A compression spring in a safety valve needs a plate at each end, the same piece for both. That makes 4,000 a year for 2,000 valves. Take the spring's end face as datum.

The spring is 26 mm outside and 19 mm inside, of 3.5 mm wire, with ground ends that may be slightly out of square. On the other side, the plate bears on a ball surface of 6 mm radius, whose centre is 6.24 mm behind the datum. One ball is trimmed to 10 mm diameter; the other has a 6.4 mm hole through its middle. The plate must centre itself on either ball and tilt to suit the spring.

A 6 mm spindle runs through the middle and must not be touched. The surrounding room is 37 mm wide.

The force is 143 N, rising to 224 N each time the valve opens. Steam and condensate are present.

A spring that pushes off-centre would press the spindle against its guides, so the plate has to tilt freely and stay centred. A 90° conical cup does both. It is 10.5 mm wide at its mouth and touches the ball on a circle of 8.5 mm. That circle is inside the trimmed edge of the one ball and outside the hole of the other, so one plate suits both ends.

The flange matches the spring at 26 mm and is 3 mm thick. An 18.5 mm spigot stands 3 mm into the spring with 0.5 mm of play, and its chamfer leads the coil on. The 7.5 mm bore leaves 0.75 mm all round the spindle for the tilt.

It is turned from stainless 303 bar, which stands the condensate, then parted off and tumbled.

The part in FreeCAD (millimetres):

```python
"""Spring plate. Its conical cup centres it on a ball, where it swivels to the spring's end; its bore stays clear of the spindle.

Z = 0 is the face with the cup's mouth; the spring's end face, the datum, is at Z = 3, and the spigot points up into the spring.
"""

import FreeCAD as App
import Part
from FreeCAD import Vector

SPRING_D = 26
PLATE_T, PLATE_SPIGOT_D, PLATE_H, PLATE_BORE, CUP_D = 3, 18.5, 6, 7.5, 10.5

spigot = Part.makeCylinder(PLATE_SPIGOT_D / 2, PLATE_H - PLATE_T, Vector(0, 0, PLATE_T))
rim = [e for e in spigot.Edges if e.CenterOfMass.z > PLATE_H - 0.01]
spigot = spigot.makeChamfer(0.8, rim)

plate = Part.makeCylinder(SPRING_D / 2, PLATE_T).fuse(spigot)

# The 90 degree cup is as deep to its apex as its mouth's radius
bore = Part.makeCylinder(PLATE_BORE / 2, PLATE_H)
cup = Part.makeCone(CUP_D / 2, 0, CUP_D / 2)
plate = plate.cut(bore.fuse(cup)).removeSplitter()

result = plate
Part.show(result)
```
